- Fixed half of a hinge at the corner of a six-sided lantern. Two carry a 70 g door.
- Datum: the corner line and the plane of the doorway's wall. The hinge line is parallel to the corner, 1 mm outside it and 7 mm in front of that plane.
- Mounting: the corner post's leg on the neighbouring wall, turned back 58.8 degrees from the doorway's wall. Its surface lies 0.6 mm under that wall's plane and is free for 6.7 mm from the corner.
- The door's edge passes 1.5 mm inside the corner line.
- The pin is 1.6 mm, painted. The door's two knuckles leave a 5.8 mm gap for this part, and the upper one rests on it.
- Load: 3.4 N on the pair in a 5 g knock.
- 40,000 a year.

The doorway's own wall is covered by the door, so the leaf takes hold round the corner. A foot lies on the neighbouring leg of the post and ends 6.5 mm from the corner, just inside the free surface. A 31 degree bend then turns the strip straight out, past the door's edge with 0.7 mm to spare, to the hinge line.

There it curls 295 degrees to a 2.0 mm bore, 0.4 mm over the pin for paint. The single knuckle is 5 mm long and fits the 5.8 mm gap; its flat top carries the door.

Foot and shank stay 15 mm wide until close to the knuckle, which gives length for spot welds and keeps the shank stiff. The strip is 0.8 mm DC01, notched, curled, bent and parted in one progressive die.

CAD program (FreeCAD, mm):

```python
"""Body leaf. Origin on the corner line, in the plane of the doorway's wall, at half the leaf's length; X runs down the corner, Y away from the doorway, Z outward."""

from math import asin, atan, cos, degrees, radians, sin, tan
import FreeCAD as App
import Part
from FreeCAD import Vector

T, FRAME_T = 0.6, 0.8  # sheet of the shell, and of the posts, stiles and door fittings
R = 0.6  # least inside bend radius
TAN30 = tan(radians(30))
SIDE_LOW = 53
SIDE_TOP = 78
BODY_H = 113
LEAN = degrees(atan((SIDE_TOP - SIDE_LOW) / 2 / TAN30 / BODY_H))
FOLD = 2 * degrees(asin(cos(radians(LEAN)) / 2))
GLASS_T = 2.5
GLASS_ROOM = GLASS_T + 0.3
DOOR_PROUD = FRAME_T + T + GLASS_ROOM + T + 0.4  # stile, rail, glass, wing and clearance
PIN_D = 1.6
CURL = 295
WIRE_PLAY = 0.4
KNUCKLE_R = (PIN_D + WIRE_PLAY) / 2
HINGE_Y, HINGE_Z = 1, DOOR_PROUD + FRAME_T + KNUCKLE_R
FOOT_W = 6.5
HINGE_L = 15
KNUCKLE_L, KNUCKLE_ABOVE, KNUCKLE_BELOW = 5, 0.1, 0.7  # the body's knuckle and its end play: the door bears on its top
KNUCKLE_ROOM = KNUCKLE_R + FRAME_T + 0.6


def polar(centre, radius, angle):
    """The point at that radius and angle about a centre."""
    return centre + Vector(0, radius * cos(radians(angle)), radius * sin(radians(angle)))


def line(a, b):
    return Part.LineSegment(a, b).toShape()


def arc(centre, radius, start, mid, end):
    return Part.Arc(polar(centre, radius, start), polar(centre, radius, mid), polar(centre, radius, end)).toShape()


def fixed_leaf(wire_y, wire_z, bore_r, length):
    """A foot on the post's other leg, a shank that stands out past the corner, and a curl round the wire."""
    fold, bend, proud = radians(FOLD), 90 - FOLD, FRAME_T - T
    x = -length / 2
    start = Vector(x, FOOT_W * cos(fold) + proud * sin(fold), proud * cos(fold) - FOOT_W * sin(fold))
    foot = (start.y - wire_y + bore_r) / cos(fold)
    back = 2 * R * tan(radians(bend / 2))
    bend_at = Vector(x, wire_y - bore_r + 2 * R, start.z + foot * sin(fold) + back)
    wire_at = Vector(x, wire_y, wire_z)
    bend_r, bend_from, bend_mid = 2 * R, 270 - FOLD, 225 - FOLD / 2
    curl_mid, curl_end = 180 - CURL / 2, 180 - CURL
    bend_out, curl_out = bend_r + FRAME_T, bore_r + FRAME_T
    heel = polar(start, FRAME_T, bend_from)
    profile = Part.Wire([
        # inner face, from the foot to the end of the curl
        line(start, polar(bend_at, bend_r, bend_from)),
        arc(bend_at, bend_r, bend_from, bend_mid, 180),
        line(polar(bend_at, bend_r, 180), polar(wire_at, bore_r, 180)),
        arc(wire_at, bore_r, 180, curl_mid, curl_end),
        # outer face, back to the foot
        line(polar(wire_at, bore_r, curl_end), polar(wire_at, curl_out, curl_end)),
        arc(wire_at, curl_out, curl_end, curl_mid, 180),
        line(polar(wire_at, curl_out, 180), polar(bend_at, bend_out, 180)),
        arc(bend_at, bend_out, 180, bend_mid, bend_from),
        line(polar(bend_at, bend_out, bend_from), heel),
        line(heel, start),
    ])
    return Part.Face(profile).extrude(Vector(length, 0, 0))


knuckle_x = (KNUCKLE_ABOVE - KNUCKLE_BELOW) / 2
knuckle_gaps = [
    Part.makeBox(HINGE_L, 2 * KNUCKLE_ROOM, 2 * KNUCKLE_ROOM, Vector(x, HINGE_Y - KNUCKLE_ROOM, HINGE_Z - KNUCKLE_ROOM))
    for x in (knuckle_x - KNUCKLE_L / 2 - HINGE_L, knuckle_x + KNUCKLE_L / 2)
]

result = fixed_leaf(HINGE_Y, HINGE_Z, KNUCKLE_R, HINGE_L).cut(knuckle_gaps)
Part.show(result)
```
